- Hollow shaft of a robot joint's motor. It drives a strain wave gear while cables pass through it in a tube of 18 mm outside diameter, which turns slowly with the gear's output.
- Datum: the motor's mounting face; minus is towards the gear.
- Output seal: 25 mm bore, from −42 to −37 mm.
- Gear's wave generator: hub bore 28 mm, from −22 to −10 mm; thrust up to 260 N both ways. It must come off from the gear's far side.
- Grease seal: 30 mm bore, from −9 to −2 mm.
- Ball bearings 30 × 42 × 7: from 2 to 9 mm, fixed, and from 44 to 51 mm, floating.
- Magnet ring: bore 36 mm, from 17 to 37 mm.
- Brake disc from 57 to 68 mm and resolver from 78 to 89 mm, both of 28 mm bore.
- 3,750 rpm, peak torque about 2 N m; 1,500 a year.

Everything sits on one axis, so this is a turned part: C45, 131 mm long, with ground bearing seats and hardened, ground lands for the seals. The 20 mm bore leaves 1 mm round the cable tube.

Diameters step so that each piece slides on from its own end. The nose goes 25, 27, 28 and 30 mm, so the front bearing passes the seals' lands before it reaches its seat. A shoulder and a snap ring groove hold it both ways. The magnet ring comes from the other end and stops at a 39 mm collar.

The wave generator is drawn against a shoulder by a nut on an M27 × 1 thread, which takes the thrust and can be reached through the gear. Keys 4 mm wide drive generator and brake. Their 2.5 mm keyways leave 1.5 mm of wall over the bore. That is thin, but 2 N m puts only about 150 N on a key.

The seals' lands are induction hardened to at least 55 HRC, 1 mm deep, and then plunge-ground to Ra 0.2 to 0.8 µm, without spiral marks. At 3,750 rpm the lips rub at 4.9 m/s on the 25 mm land and 5.9 m/s on the 30 mm one; above 4 m/s a land should have 55 HRC, and untreated C45 is far softer. The lips would wear grooves in it, and grease would reach the brake. The wall under the 25 mm land is 2.5 mm, so 1.5 mm stays soft and tough beneath the hard layer. The keyways are milled after the hardening, so that the quench can't crack their thin floors.

The part in build123d (millimetres):

```python
"""Rotor shaft 60."""

import math
from collections import namedtuple
from build123d import *

SUB = Mode.SUBTRACT


def top(z, x=0, y=0):
    return Plane((x, y, z), x_dir=(1, 0, 0), z_dir=(0, 0, 1))


def polar(r, angle):
    return r * math.cos(math.radians(angle)), r * math.sin(math.radians(angle))


def normals(rounds):
    """The outward direction of each straight that joins a round (u, v, radius) to the next, anticlockwise. A negative radius is a hollow."""
    return [math.degrees(math.atan2(b[1] - a[1], b[0] - a[0]) - math.acos((a[2] - b[2]) / math.dist(a[:2], b[:2]))) for a, b in zip(rounds, rounds[1:] + rounds[:1])]


def arcs_of(rounds):
    """For each round: centre, radius, the direction at which its arc starts, and its sweep."""
    if len(rounds) == 1:
        return [(Vector(rounds[0][:2]), rounds[0][2], 90, 360)]
    ways = normals(rounds)
    return [(Vector(u, v), r, ways[k - 1], (ways[k] - ways[k - 1]) % 360 - 360 * (r < 0)) for k, (u, v, r) in enumerate(rounds)]


def outline(rounds, inset=0):
    """The face that a string drawn round the rounds encloses."""
    arcs = [[c + Vector(polar(r - inset, a + sweep * t)) for t in (0, 0.5, 1)] for c, r, a, sweep in arcs_of(rounds)]
    if len(rounds) == 1:
        return Face(Wire.make_circle(rounds[0][2] - inset, top(0, *rounds[0][:2])))
    return Face(Wire([e for a, b in zip(arcs, arcs[1:] + arcs[:1]) for e in (Edge.make_three_point_arc(*a), Edge.make_line(a[2], b[0]))]))


def eased(corners):
    """Lines and arcs through corners (u, v) or (u, v, radius)."""
    edges, here = [], Vector(corners[0][:2])
    for a, b, c in zip(corners, corners[1:], corners[2:]):
        p, radius = Vector(b[:2]), b[2] if len(b) > 2 else 0
        to, on = (Vector(a[:2]) - p).normalized(), (Vector(c[:2]) - p).normalized()
        half = math.radians(to.get_angle(on)) / 2
        leg = radius / math.tan(half)
        edges.append(Edge.make_line(here, p + to * leg))
        if radius:
            edges.append(Edge.make_three_point_arc(p + to * leg, p + (to + on).normalized() * (radius / math.sin(half) - radius), p + on * leg))
        here = p + on * leg
    return [*edges, Edge.make_line(here, Vector(corners[-1][:2]))]


def shape_of(corners):
    """The face inside a closed run of corners; the first one is sharp."""
    return Face(Wire(eased([*corners, corners[0]])))


def spun(corners, at=Plane.XY):
    """A solid of revolution about z, from corners (radius, z) or (radius, z, edge radius)."""
    return at * Solid.revolve(Plane.XZ * shape_of(corners), 360, Axis.Z)


def prism(face, low, high, at=Plane.XY):
    return at * Solid.extrude(Pos(0, 0, low) * face, (0, 0, high - low))


def band(inner, outer, low, high, at=Plane.XY):
    """A ring between two radii."""
    return spun([(inner, low), (outer, low), (outer, high), (inner, high)], at)


def rise(length, degrees):
    return length * math.tan(math.radians(degrees))


PITCH = {3: 0.5, 4: 0.7, 5: 0.8, 6: 1, 8: 1.25, 10: 1.5, 12: 1.75, 16: 1.5}
LEAD_IN = 0.5
SLIP = 0.03
LARGE_K5 = 0.015
Drilled = namedtuple("Drilled", "name face spots d depth point", defaults=(20,))  # point: slope of the drill's tip
Tapped = namedtuple("Tapped", "name face spots d depth")  # drilled three pitches deeper
Reamed = namedtuple("Reamed", "name face spots d depth")  # drilled 2 deeper
Pocket = namedtuple("Pocket", "name face spots d depth")
Seat = namedtuple("Seat", "name face spots d depth")  # H7, with a lead-in
Groove = namedtuple("Groove", "name face spots d depth")  # for a circlip; depth: of its floor
Track = namedtuple("Track", "name face spots d depth")  # for an O-ring in a face; d: of its middle
Rebate = namedtuple("Rebate", "name face spots d depth")  # seat of a face seal; d: of the spigot that centres it
CLIP_W = 1.3
TRACK_W = 4
REBATE_W = 6
Window = namedtuple("Window", "name face rounds inset depth")


def pilot_of(hole):
    """Diameter and depth of the drill that goes before a tap or a reamer."""
    if isinstance(hole, Tapped):
        return round(hole.d - PITCH[hole.d] + 0.01, 1), hole.depth + 3 * PITCH[hole.d]
    return (round(hole.d - 0.2, 1), hole.depth + 2) if isinstance(hole, Reamed) else (hole.d, hole.depth)


def span_of(groove):
    """Inner and outer radius of a groove in a face."""
    r = groove.d / 2
    return (r, r + REBATE_W) if isinstance(groove, Rebate) else (r - TRACK_W / 2, r + TRACK_W / 2)


def machine(features):
    """Cuts the features from the part that is being built."""
    for f in features:
        if isinstance(f, Window):
            add(prism(outline(f.rounds, f.inset), -f.depth, 0, f.face), mode=SUB)
            continue
        r, (drill, deep) = f.d / 2, pilot_of(f)
        if isinstance(f, (Track, Rebate)):
            add(band(*span_of(f), -f.depth, 0, f.face), mode=SUB)
            continue
        if isinstance(f, Pocket):
            wall = [(r, 0), (r, -f.depth), (0, -f.depth)]
        elif isinstance(f, Groove):
            wall = [(1, 0), (1, CLIP_W - f.depth), (r, CLIP_W - f.depth), (r, -f.depth), (0, -f.depth)]
        elif isinstance(f, Seat):
            wall = [(r + LEAD_IN, 0), (r, -LEAD_IN), (r, -f.depth), (0, -f.depth)]
        else:
            step = [] if isinstance(f, Drilled) else [(r, -f.depth), (drill / 2, -f.depth)]
            wall = [(r, 0), *step, (drill / 2, -deep), (0, -deep - rise(drill / 2, f.point if isinstance(f, Drilled) else 20))]
        with Locations(f.face):
            with Locations(*f.spots):
                add(spun([(0, 0), *wall]), mode=SUB)


Ring = namedtuple("Ring", "pcd count m")
Gear = namedtuple("Gear", "size ratio out_d out_t out_ring recess body_d body_from flange_d flange_from seat ring spigot length pitch_d bore dowels")
Dowel = namedtuple("Dowel", "d length proud")
DOWEL_4 = Dowel(4, 10, 4)
GEAR_25 = Gear(25, 50, 66, 14, Ring(42, 8, 5), 34, 83, 5, 100, 19, 28, Ring(91, 12, 4), 83, 46, 64, 28, (DOWEL_4, DOWEL_4))
Tail = namedtuple("Tail", "brake_d brake_l pcd resolver_d")
Motor = namedtuple("Motor", "od stator stack gap_d rotor_bore journal bearing bore pilot nose reach seal ties key tail")  # nose and reach: to the wave generator's far face, and to the end of the seal's land
SMALL_TAIL = Tail(60, 22, 53, 46)
SMALL_SEAL = (25, 32, 5)
SEAL_AT = 4
MOTOR_60 = Motor(78, 60, 20, 45, 36, 30, 42, 20, 50, 22, GEAR_25.length - SEAL_AT, SMALL_SEAL, Ring(69, 4, 4), 4, SMALL_TAIL)
SNAP_DEEP = 0.9
MOTOR_BEARING_W = 7
FRONT_BEARING = 2
STACK_AT = 17
HUB_SHOULDER = -10
SHAFT_NUT_H = 7
NUT_DRAW = 0.5
RELIEF = (2, 0.8)
SHIELD_PILOT = 3
SHIELD_T = 8
RESOLVER_L = 12
KEY_L = {6: 14, 4: 10}
KEY_DEEP = 2.5
housing_length = lambda m: STACK_AT + m.stack + 10
brake_at = lambda m: housing_length(m) + SHIELD_T
motor_length = lambda m: brake_at(m) + m.tail.brake_l + RESOLVER_L
snap_groove = lambda radius, side: (radius + side * SNAP_DEEP, FRONT_BEARING - CLIP_W, FRONT_BEARING)  # floor, from and to; side: 1 in a bore, -1 on a shaft
key_spots = lambda m: (HUB_SHOULDER - 0.75 - KEY_L[m.key] / 2, brake_at(m) + KEY_L[m.key] / 2 + 2.5)
nut_thread = lambda m: m.journal - 3
thread_span = lambda m: (-m.nose - SHAFT_NUT_H - LEAD_IN, NUT_DRAW - RELIEF[0] - m.nose)
relief_of = lambda m: (nut_thread(m) / 2 - RELIEF[1], thread_span(m)[1], NUT_DRAW - m.nose)  # floor, from and to


def turned(outside, inside):
    """The section of a turned piece, from its outer and its inner corners (radius, z), both listed along +z."""
    return Plane.XZ * shape_of([*outside, *inside[::-1]])


JOURNAL_FROM = FRONT_BEARING - CLIP_W / 2  # in the snap ring's groove; the bearing slides freely over the seal's land


# The lands of both seals are induction hardened to at least 55 HRC, 1 deep, before the keyways are milled, then plunge-ground to Ra 0.2 to 0.8 without spiral marks
def shaft_profile(m):
    j, end, seat, c = (m.journal + LARGE_K5) / 2, (m.journal - 2 - SLIP) / 2, (m.rotor_bore - SLIP) / 2, LEAD_IN
    back, rear_bearing, step, length = FRONT_BEARING + MOTOR_BEARING_W, housing_length(m) - SHIELD_PILOT, m.journal / 2 + 1.5, motor_length(m)
    land, lip, thread, start, keyed = m.seal[0] / 2, (m.journal - SLIP) / 2, nut_thread(m) / 2, thread_span(m)[0], NUT_DRAW - m.nose
    return ([(land - 0.8, -m.reach), (land, 2 - m.reach), (land, start), (thread, start + 1), (thread, keyed), (end, keyed + c),
             (end, HUB_SHOULDER), (lip - 0.4, HUB_SHOULDER), (lip, HUB_SHOULDER + 1.2), (lip, JOURNAL_FROM), (j, JOURNAL_FROM), (j, back), (step, back), (step, back + 3), (seat + 1.5, back + 3), (seat + 1.5, STACK_AT),
             (seat, STACK_AT), (seat, STACK_AT + m.stack), (seat - 1, STACK_AT + m.stack + 1), (step, STACK_AT + m.stack + 1), (step, rear_bearing), (j, rear_bearing), (j, rear_bearing + MOTOR_BEARING_W + c),
             (j - c, rear_bearing + MOTOR_BEARING_W + 1), (end, rear_bearing + MOTOR_BEARING_W + 1), (end, length - c), (end - c, length)], [(m.bore / 2, -m.reach), (m.bore / 2, length)])


def keyways(m):
    face, half = Plane((m.journal / 2 - 1, 0, 0), x_dir=(0, 0, 1), z_dir=(1, 0, 0)), (KEY_L[m.key] - m.key) / 2
    return [Window("keyway", face, [(z + half, 0, m.key / 2), (z - half, 0, m.key / 2)], 0, KEY_DEEP) for z in key_spots(m)]


m = MOTOR_60

with BuildPart() as shaft:
    revolve(turned(*shaft_profile(m)), Axis.Z)
    for floor, low, high in (snap_groove(m.journal / 2, -1), relief_of(m)):
        add(band(floor, m.journal, low, high), mode=SUB)
    machine(keyways(m))

result = shaft.part
```
